A bottle dynamo, sold as an extra, has to hang beside a bicycle's front wheel from a clip on the fork blade. The clip has two ears 2 mm apart, 12 mm high, with an M4 screw through them 20 mm ahead of the blade's axis; the blade is 22 mm thick. The dynamo has an M6 stud with a 12 mm washer, which must sit clear above the ears and clear of the blade. We need the small link between the two. It carries the dynamo's weight and the push of its roller, in all weathers, and every bicycle gets one: 30,000 a year.

The link is flat, because both fixings lie in one plane: a 2 mm plate fills the gap between the clip's ears exactly and is clamped by them. It is pierced and blanked from DC01 strip in one go, tumbled and painted black.

The lower hole is 4.2 mm for the clip's screw. The upper one is 6.5 mm for the dynamo's stud and lies 15 mm higher and 5 mm further forward. There the 12 mm washer starts 3 mm above the ears and stays 8 mm from the blade.

The outline widens upward, from 10.5 mm at the foot to 17 mm at the top, to follow the larger hole. The narrowest web, beside the lower hole, is about 2.1 mm, still as wide as the plate is thick, so the punch doesn't tear it. Corners are rounded at 3 and 6 mm.

With one screw below, only the ears' grip keeps the link from turning, so the screw must be tight.

The part in CadQuery (millimetres):

```python
"""Dynamo eye."""

import cadquery as cq

result = (
    cq.Workplane("XY")
    .polyline([(-4.5, -5), (6, -5), (14, 22), (-3, 22)])
    .close()
    .extrude(2)
    .edges("|Z").edges("<Y").fillet(3)
    .edges("|Z").edges(">Y").fillet(6)
    .faces(">Z").workplane(origin=(0, 0, 0))
    .hole(4.2)
    .moveTo(5, 15)
    .hole(6.5)
)
```
